Design the first pinion of a toy's gearbox. It sits on the plain 2 mm steel shaft of a small DC motor that runs at up to 9,400 rpm and stalls at 2.7 mN m, and it must turn with the shaft without any further part. It drives an acetal gear of 28 teeth, module 0.5, pressure angle 20°, profile shift -0.3, on a centre distance of 9.1 mm, with a reduction of 3.5 to 1. Measured from the motor's mounting face, that gear's teeth lie from 3.2 to 6.4 mm, the gearbox floor ends at 1.8 mm, and the shaft reaches 9 mm. The gears run with little or no grease, close to a child's ear. Yearly need: 100,000.

28 teeth at 3.5 to 1 leave 8 teeth for the pinion. The pinion is so far specified in acetal, and moulding gives the teeth at no extra cost. But the wheel is acetal too, and acetal on acetal squeaks and wears when it runs nearly dry. So the pinion's material must change to nylon (PA66), which runs quietly on acetal with a trace of grease and is moulded just as well; its shape stays.

Eight teeth would have thin roots, so the profile is shifted out by 0.3 module, which matches the wheel's -0.3 and leaves the centre distance alone. The tips are 5.2 mm across and the roots about 3.05 mm.

The bore is 1.94 mm for a 2 mm shaft, and this press fit carries the torque. It leaves 0.55 mm of wall under the teeth. The load is small: 2.7 mN m at a radius of 2 mm is 1.4 N.

The pinion is 4 mm long. It covers the wheel's full 3.2 mm and runs on 0.8 mm toward the motor, which lengthens the grip and still clears the floor by 0.6 mm. A cone at the motor end of the bore guides the shaft in.

The model, in build123d:

```python
"""Motor pinion. z points toward the motor, whose mounting face is at z = 1."""

import math
from build123d import *

UP, DOWN, AHEAD, BACK, LEFT, RIGHT = (Vector(v) for v in ((0, 0, 1), (0, 0, -1), (1, 0, 0), (-1, 0, 0), (0, 1, 0), (0, -1, 0)))
LEAD = 0.3
MODULE = 0.5
PRESSURE = 20
SHIFT = 0.3
BACKLASH = 0.06
MOTOR_TEETH = 8
OUTPUT_TEETH = 36
LEVELS = ((2.2, 5.4), (5.9, 8.3), (8.8, 11.2))
PINION_BORE = 1.94


def turned(at, way, *profile):
    """A round body on the line from at along way, through (diameter, distance) pairs."""
    points = [(0, 0, profile[0][1]), *((d / 2, 0, z) for d, z in profile), (0, 0, profile[-1][1])]
    return Plane(at, z_dir=way) * Solid.revolve(Face(Wire.make_polygon(points)), 360, Axis.Z)


def gear_outline(teeth):
    """Involute teeth; pinions are shifted out and wheels in. A tooth stands on +x."""
    pinion, angle, pitch = teeth < 17, math.radians(PRESSURE), MODULE * teeth / 2
    shift = SHIFT if pinion else -SHIFT
    base, tip, root = pitch * math.cos(angle), pitch + MODULE * (1.2 if pinion else 0.9 if teeth == OUTPUT_TEETH else 0.8), pitch - MODULE * (1.25 - shift)
    involute = lambda a: math.tan(a) - a
    half = lambda r: (MODULE * (math.pi / 2 + 2 * shift * math.tan(angle)) - BACKLASH / 2) / (2 * pitch) + involute(angle) - involute(math.acos(min(1, base / r)))
    edges, step, middle = [], 2 * math.pi / teeth, (base + tip) / 2
    for k in range(teeth):
        at = lambda r, way, turn=0: Vector(r * math.cos((k + turn) * step + way * half(r)), r * math.sin((k + turn) * step + way * half(r)))
        edges += [Edge.make_line(at(root, -1), at(base, -1)), Edge.make_three_point_arc(at(base, -1), at(middle, -1), at(tip, -1)),
                  Edge.make_three_point_arc(at(tip, -1), at(tip, 0), at(tip, 1)), Edge.make_three_point_arc(at(tip, 1), at(middle, 1), at(base, 1)),
                  Edge.make_line(at(base, 1), at(root, 1)), Edge.make_three_point_arc(at(root, 1), at(root, 0, 0.5), at(root, -1, 1))]
    return Face(Wire(edges))


def toothed(teeth, y0, y1):
    return Pos(0, 0, -y1) * Solid.extrude(gear_outline(teeth), (0, 0, y1 - y0))


def bore_mouth(z, way, d):
    return turned((0, 0, z), way, (d + 0.4, 0), (d - 0.2, LEAD))


with BuildPart() as pinion:
    add(toothed(MOTOR_TEETH, LEVELS[0][0] - 0.8, LEVELS[0][1]))
    Hole(PINION_BORE / 2)
    add(bore_mouth(0.8 - LEVELS[0][0], DOWN, PINION_BORE), mode=Mode.SUBTRACT)

result = pinion.part
```
